Behind a machine's mains electrics, this removable panel closes the cabinet, keeps fingers out and lets cooling air through. From the cabinet's centreline and the floor, seen from the front, it meets two legs with M5 threads 473.5 to either side at heights of 170, 340 and 510, side panels whose inner faces are 498.5 out, and a deck whose underside is at 633.5; the skirt ends at 80. A 120 mm fan with holes on a 105 square sits inside, 180 left and 430 up, and blows outward, while the warm drives stand between 320 and 470 up. The panel must be earthed by its own wire, and 120 are made a year.

Air should enter below the drives and leave by the fan, so the intake is a field of 40 slots around 220 above the floor. Each is 60 x 5, about 12,000 mm² in all. The fan's grille, cut as eleven slots within its circle, has about 5,070 mm², so the intake doesn't throttle it. Slots 5 high stop a 12 mm test finger.

A flat 1.5 mm DC01 sheet does the job, laser-cut and powder coated. It is 996 wide, which leaves 0.5 to each side panel. Its top edge is at 632.5, 1 under the deck; at 633.5 it would lie right against it, with no gap for the coating or the frame's scatter but the play of the screws. Six 6.6 mm holes for M5 screws take up the scatter of a welded frame.

Paint and loose screws make a poor earth path, so a pressed-in M4 stud takes the wire. The fan's four holes are 4.5 mm.

The model, in CadQuery:

```python
"""Rear panel. Over the electrics: air comes in at the bottom and leaves by the fan"""

import math
import cadquery as cq

SIDES = (-1, 1)


def row(count, pitch):
    """Evenly spaced places about 0."""
    return [pitch * (k - (count - 1) / 2) for k in range(count)]


def both(*values):
    """Each value on either side of 0."""
    return sorted(side * value for value in values for side in SIDES)


THIN = 1.5
THICK = 2
CLEARANCE = {3: 3.4, 4: 4.5, 5: 5.5, 6: 6.6, 8: 9}  # ISO 273 medium
LOOSE = {3: 4, 4: 5.5, 5: 6.6}  # holes in covers, which take up the scatter of bent and welded parts
HALF = 500
SKIRT_Z, DECK_Z = 80, 635
DECK_UNDER = DECK_Z - THIN
TUBE = 50
LEG_X = HALF - THIN - TUBE / 2
REAR_SCREW_ZS = (170, 340, 510)
VENT = (60, 5)
FAN_AT, FAN, FAN_HOLES = (-180, 430), (120, 25), 105  # 120 mm fan
STUD_D = 4
EARTH_STUD_AT = (187, 300)

BOTTOM, TOP = SKIRT_Z, DECK_UNDER - 1  # a gap of 1 under the deck, for the coating and the frame's scatter

vents = cq.Sketch().push([(x, 220 + z) for x in row(8, 80) for z in row(5, 16)]).rect(*VENT)
for z in row(11, 10):
    width = 2 * round(math.sqrt((FAN[0] / 2 - 3) ** 2 - z * z))
    vents = vents.push([(FAN_AT[0], FAN_AT[1] + z)]).rect(width, VENT[1])
vents = vents.reset().vertices().fillet(2)

panel = (
    cq.Workplane("XZ")
    .moveTo(0, (BOTTOM + TOP) / 2)
    .rect(2 * (HALF - THICK), TOP - BOTTOM)
    .extrude(-THIN)
    .cut(cq.Workplane("XZ").placeSketch(vents).extrude(-THIN))
    .pushPoints([(FAN_AT[0] + x, FAN_AT[1] + z) for x in both(FAN_HOLES / 2) for z in both(FAN_HOLES / 2)])
    .circle(CLEARANCE[4] / 2)
    .cutBlind(-THIN)
    .pushPoints([(x, z) for x in both(LEG_X) for z in REAR_SCREW_ZS])
    .circle(LOOSE[5] / 2)
    .cutBlind(-THIN)
    .pushPoints([EARTH_STUD_AT])
    .circle(STUD_D / 2)
    .cutBlind(-THIN)
)

result = panel
```
